The folding detector frame of a soil-survey platform hangs on two upright aluminium tubes, each joined at its foot to a horizontal tube that runs back to a cross beam. All are 40 mm square with 3 mm walls. This part stiffens the corner between upright and foot. Taking the foot's top face as zero height, the hinge pin lies at 145 mm. From the upright's rear face it is 160 mm back to the beam, where a cross plate 125 mm high stands ready to be met. A stalled actuator loads the hinge with 1.7 kN rearwards and 1.9 kN down. Two are needed a year, for outdoor use and frequent shaking.

Without help, the upright's foot would bend under 1.7 kN x 145 mm = 247 N m, or 50 MPa, right at a weld that has softened the aluminium. A plate in the corner moves that bending away from it.

I use 5 mm sheet in 5052-H32, which welds well and is cut by laser. The plate is a rectangle of 160 x 105 mm with its two lower corners cut off. It fills the whole length between the upright and the cross plate, so three of its edges are welded: to the foot, to the upright and to the cross plate. Square lower corners would ride on the beads, about 3 mm high, that already join the foot to the upright and to the beam, and would hold the plate off its seats by as much. Both corners are therefore cut off by 8 mm at 45 degrees, which clears the beads.

At 105 mm it ends 40 mm below the hinge pin. The free piece of upright then sees 1.7 x 40 = 68 N m, about 14 MPa. A triangle would save a little sheet, but would have almost no edge left at the cross plate, which has to take its share of the push.

The part in FreeCAD (millimetres):

```python
"""Gamma gusset."""

import FreeCAD as App
import Part
from FreeCAD import Vector

POST = (40, 40, 3, 3)
FRAME_REAR = -910
HINGE_Y = FRAME_REAR - POST[0] / 2
GAMMA_FRONT = -1110
SIDE_T = 5
BEAD_CUT = 8  # off each lower corner, at 45 degrees


def plate(points, t):
    """A flat plate on z = 0."""
    corners = [Vector(x, y, 0) for x, y in points]
    return Part.Face(Part.makePolygon(corners + corners[:1])).extrude(Vector(0, 0, t))


def make_gamma_gusset():
    # The cut corners clear the weld beads at both ends of the foot
    length = HINGE_Y - POST[0] / 2 - GAMMA_FRONT
    return plate([(BEAD_CUT, 0), (length - BEAD_CUT, 0), (length, BEAD_CUT), (length, 105), (0, 105), (0, BEAD_CUT)], SIDE_T)


result = make_gamma_gusset()
Part.show(result)
```
